- Carries a drive wheel's axle on the chassis and joins it to motor and reducer. 4,000 a year.
- Datum: outer face of an 8 mm steel cheek, positive toward the wheel.
- Cheek: bore 107, four M8 threads on a 124 circle.
- Motor housing: outside 100, bore 80, ends at 0, four M5 threads on a 90 circle.
- Reducer: 80 across, ends at -3, four M4 threads on a 71 circle. Its end face reaches in to 43 across.
- Two 6005 bearings (25 x 47 x 12) from -3 to 9 and 18 to 30, already tight on the axle.
- Shaft seal 25 x 40 x 7 outside them.
- Wheel: dished, 180 clear inside; its hub begins at 40.
- Loads: 1,080 N upward at 32, 320 N sideways at the floor, 125 below the axle, and 35 N m of reducer reaction.
- Wet floor, detergent splashes.

Both bearings, the seal and the motor have to share one axis. The nose is therefore turned from 6061-T6, with bearing seat, seal seat and pilot cut in one chucking. Anodising protects it from splashes.

It reaches 39 mm out from the cheek, into the dished wheel, and stops 1 mm short of the hub. The outer bearing then takes (1,080 x 29 + 320 x 125) / 21 = 3.4 kN, about half its static rating.

One straight 47.01 mm bore takes both bearings, which slide in with the axle. A shoulder at the seal seat stops them with 0.3 mm of end play, and the reducer's face holds them in. The wall round them is 6.5 mm.

A 79.96 mm pilot, 3 mm long, centres the motor housing. The 142 mm flange is 10 mm thick and holds three rings of plain holes: M8 to the cheek, M5 to the housing, M4 to the reducer.

The part in build123d (millimetres):

```python
"""Axle nose. z runs along the axle toward the wheel; the cheek's outer face, the brief's 0, lies at z = 146 (CHEEK_X)."""

import math
from build123d import *

HIGH = (Align.CENTER, Align.CENTER, Align.MAX)
CUT = Mode.SUBTRACT
CLEAR = {3: 3.4, 4: 4.5, 5: 5.5, 6: 6.6, 8: 9, 10: 11}  # clearance holes
SEAT = 0.01
END_PLAY = 0.3


def circle_of(radius, count, start=0, centre=(0, 0)):
    return [(centre[0] + radius * math.cos(a), centre[1] + radius * math.sin(a)) for a in (math.radians(start + 360 * k / count) for k in range(count))]


def top(z):
    return Plane.XY.offset(z)


CHEEK_X = 146
STATOR_D = 80
SPIGOT_Z = 143
FLANGE_Z = 156
AXLE_BEARING = (25, 47, 12, 32)
SEAL = (25, 40, 7)
OUTER_BEARING_Z = 164
NOSE_END = 185
DRIVE_BOLTS, HOUSING_SCREWS, REDUCER_SCREWS = circle_of(62, 4, 45), circle_of(45, 4), circle_of(35.5, 4, 45)
AXLE_NOSE = (SPIGOT_Z, [(STATOR_D - 0.04, CHEEK_X), (142, FLANGE_Z), (60, NOSE_END)], [(AXLE_BEARING[1] + SEAT, OUTER_BEARING_Z + AXLE_BEARING[2] + END_PLAY), (SEAL[1], NOSE_END)])


def ring(points, place):
    """A closed wire with round corners; place(u, v) says where a point of the outline lies."""
    corners, turns, edges = [Vector(u, v) for u, v, _ in points], [], []
    for k, (here, (_, _, r)) in enumerate(zip(corners, points)):
        a, b = (corners[k - 1] - here).normalized(), (corners[(k + 1) % len(corners)] - here).normalized()
        half = math.radians(a.get_angle(b)) / 2
        turns.append([here + a * (r / math.tan(half)), here + (a + b).normalized() * (r / math.sin(half) - r), here + b * (r / math.tan(half))] if r else [here])
    for turn, following in zip(turns, turns[1:] + turns[:1]):
        if len(turn) > 1:
            edges.append(Edge.make_three_point_arc(*(place(p.X, p.Y) for p in turn)))
        run = [Vector(place(p.X, p.Y)) for p in (turn[-1] + (following[0] - turn[-1]) * (k / 8) for k in range(9))]
        if (run[8] - run[0]).length > 1e-4:
            straight = (run[4] - (run[0] + run[8]) / 2).length < 0.01
            edges.append(Edge.make_line(run[0], run[8]) if straight else Edge.make_spline(run, parameters=list(range(9))))
    return Wire(edges)


def on(plane, height=0):
    return lambda u, v: plane.from_local_coords((u, v, height))


def sketch(points, plane=Plane.XY, height=0):
    """An outline as a face that looks along the plane's normal."""
    face = Face(ring(points, on(plane, height)))
    return face if face.normal_at().dot(plane.z_dir) > 0 else -face


def bore(planes, points, d, depth=None, above=0):
    """Holes into one plane or several: to a depth, or through a wall that lies there."""
    depth, above = (depth, above) if depth else (11, 7)
    with Locations([plane.location * Pos(u, v, above) for plane in (planes if isinstance(planes, list) else [planes]) for u, v in points]):
        Cylinder(d / 2, depth + above, align=HIGH, mode=CUT)


def spin(points, arc=360, mode=Mode.ADD):
    """Revolves (radius, z) or (radius, z, corner radius) about z, evenly to each side of +x."""
    revolve(sketch([(*p, 0)[:3] for p in points], Plane.XZ).rotate(Axis.Z, -arc / 2 * (arc < 360)), Axis.Z, arc, mode=mode)


def contour(start, steps, inside=False, c=0.5):
    """The (radius, z) line of a stepped shaft or bore, with a chamfer on each edge that stands out."""
    out, line = -1 if inside else 1, []
    for k, (d, end) in enumerate(steps):
        r, lips = d / 2, [not 0 <= j < len(steps) or out * (d - steps[j][0]) > 2 * c for j in (k - 1, k + 1)]
        line += [(r - out * c, start), (r, start + c)] if lips[0] else [(r, start)]
        line += [(r, end - c), (r - out * c, end)] if lips[1] else [(r, end)]
        start = end
    return line


def turned(start, outside, inside):
    spin(contour(start, outside) + (contour(start, inside, True)[::-1] if inside else [(0, outside[-1][1]), (0, start)]))


face = top(FLANGE_Z)
with BuildPart() as nose:
    turned(*AXLE_NOSE)
    bore(face, DRIVE_BOLTS, CLEAR[8], 14)
    bore(face, HOUSING_SCREWS, CLEAR[5], 14)
    bore(face, REDUCER_SCREWS, CLEAR[4], 14)

result = nose.part
```
